A plastic nut travels along a threaded spool of 1 mm pitch. At each end of its travel, a tooth on a rotating collar must land on something hard fixed to the nut. Design that something, as one part for both ends.

It sits on a flat ledge, 6 mm wide and 18 mm long. Measured from the ledge's inner end, an M2 thread lies at 11 mm, on the ledge's middle line. The tooth comes down flat, 1.5 mm above the ledge. It has to catch about 1.5 mm beyond the ledge's end, and it overlaps the part over 3 mm of width.

No thread is cut to a set starting angle, so the catching edge must be adjustable along the spool at assembly by more than one pitch in all.

A normal landing is estimated at 130 N and a runaway at 230 N, both pressing down, just beyond the ledge's end. Fifty a year.

The tooth lands beyond the ledge's end and tips the part about the ledge's edge, so the screw has to hold the tail down as well as keep the setting. A flat strip with a slot is still enough. It is laser-cut from hard 301 strip, 1.5 mm thick to meet the tooth flat, and the blow falls on the smooth rolled face.

The strip is 16 × 6 mm. With its tip 1.5 mm past the ledge, the screw lies 12.5 mm from the tip at the inner end and 8.5 mm at the outer end. One slot, 2.2 mm wide, covers both with 0.7 mm of setting each way. That is 1.4 mm in all, more than the 1 mm pitch. The slot leaves 1.9 mm of steel at each side and 6.7 mm of solid tip.

Set 0.7 mm out, the tip overhangs by 2.2 mm. A runaway then bends it with about 230 × 1.9 = 437 N·mm on a section of 2.25 mm³, or 194 MPa. Hard 301 takes that without a mark. At the outer end the slot would let the tip out to 6.2 mm, so set it no more than 2.2 mm out there.

The same 437 N·mm pulls on the screw. At the outer end it stands 7 mm behind the ledge's edge and holds 62 N, at the inner end 11 mm and 40 N. An M2 × 6 screw has 4.5 mm of thread in the nut's acetal, about 14 mm² in shear. That makes 4.4 MPa, where acetal bears some 50.

The part in CadQuery (millimetres):

```python
"""Guide dog. The guide is the nut, with its ledge's inner end at x = -7, and the collar's dog is the tooth. Hard strip. The blow falls past the ledge's end, so its screw holds the tail down and keeps the setting. No thread is timed: the dog slides through more than a pitch, and is set on the spool to its own collar.
Clamp the collar, turn the spool until the collar's dog is about to leave this one on the last free turn, push the guide toward the collar, slide the dog against a 0.2 feeler between their tips, and tighten.
The dogs overlap for 31 degrees, 0.09 of the pitch. With the thread's end play of 0.17 at most they pass 0.2 to 0.37 apart, and bite 0.71 to 0.54 on the next turn; a cocked guide shifts both by 0.1."""

import cadquery as cq

GUIDE_X = (-7, 11)
GUIDE_W = 24
LEDGE_Z = 6
GUIDE_DOG_L, GUIDE_DOG_T, GUIDE_DOG_OUT, DOG_SCREW_X, DOG_SETTING = 16, 1.5, 1.5, 4, 0.7  # its slot lets a guide dog be set so far each way: more than half a pitch
CLEARANCE = {1.6: 1.8, 2: 2.2, 2.5: 2.7, 3: 3.2}
LEDGE_W = GUIDE_W / 2 - LEDGE_Z
DOG_TIPS = GUIDE_X[0] - GUIDE_DOG_OUT, GUIDE_X[1] + GUIDE_DOG_OUT


def guide_dog():
    """The tip is at x = 0. One slot takes the screw at either end of the guide."""
    near, far = sorted(abs(tip - DOG_SCREW_X) for tip in DOG_TIPS)
    return (
        cq.Workplane("XY")
        .box(GUIDE_DOG_L, LEDGE_W, GUIDE_DOG_T, centered=(False, True, False))
        .faces(">Z")
        .workplane(origin=((near + far) / 2, 0, 0))
        .slot2D(far - near + 2 * DOG_SETTING + CLEARANCE[2], CLEARANCE[2])
        .cutThruAll()
    )


result = guide_dog()
```
